Something has to keep a buffer and its washers on the tail of a ball screw. The tail is 9.95 mm across, with two flats 7.92 mm apart over its last 1.8 mm and an M5 thread, 11 mm deep, in its end. The washer next to this part has a 10 mm bore.

In an overrun the washer pushes on it with up to 4.2 kN, away from the screw, while turning and dragging with up to 2.8 N m. That drag must not loosen anything. At the other end of travel the part dips into a 17 mm hole, 11 mm deep: its washer side starts level with the rim and goes in by 5.2 mm, so nothing may stand out behind it. We build 1,000 a year, one in each.

Drag is the risk here: a plain disc under a screw would turn with the washer and undo it. So the disc has a slot across its front, 8 mm wide and 1.5 mm deep, that sits over the tail's flats and takes the 2.8 N m. The M5 screw sees only pull: 4,200 N on 14.2 mm² is about 296 MPa. This doesn't add in full to its tightening: while the disc stays clamped to the tail, the screw feels only part of the pull, and if the disc lifts, the 296 MPa alone.

The disc is 16 mm across, so it overlaps the washer by 3 mm on both sides of the slot and clears the 17 mm hole by 0.5 mm. It is 5 mm thick; with 5.2 mm of travel it uses 10.2 of the hole's 11 mm. A 90° countersink, 11.3 mm wide, sinks the screw's head flush.

It is turned from quenched and tempered 42CrMo4 bar, then slotted. The strength is needed because only 3.5 mm of steel remains behind the slot, most of it countersunk.

The model, in build123d:

```python
"""Stop disc. Keeps the screw from running out of the nut. Its slot sits over the tail's flats, so the washer's drag never reaches its screw."""

from build123d import *

BREAK, LEAD_IN = 0.3, 0.5  # edge break, and chamfer where pieces go together
TAIL_FLATS = 8
STOP_D = 16
STOP_T = 5
STOP_SLOT_DEPTH = 1.5
STOP_HOLE = 5.5
STOP_SINK = 11.3
STOP_RIM = [(STOP_D - 2 * BREAK, 0), (STOP_D, BREAK), (STOP_D, STOP_T - LEAD_IN), (STOP_D - 2 * LEAD_IN, STOP_T)]
UP = (Align.CENTER, Align.CENTER, Align.MIN)


def section(outline):
    """Half section of a turned piece, to revolve about z."""
    with BuildSketch(Plane.XZ) as half:
        with BuildLine():
            Polyline(*[(d / 2, z) for d, z in outline], close=True)
        make_face()
    return half.sketch


with BuildPart() as disc:
    revolve(section([(0, 0)] + STOP_RIM + [(0, STOP_T)]), Axis.Z)
    with Locations((0, 0, STOP_T)):
        CounterSinkHole(STOP_HOLE / 2, STOP_SINK / 2, counter_sink_angle=90)
    Box(2 * STOP_D, TAIL_FLATS, STOP_SLOT_DEPTH, align=UP, mode=Mode.SUBTRACT)

result = disc.part
```
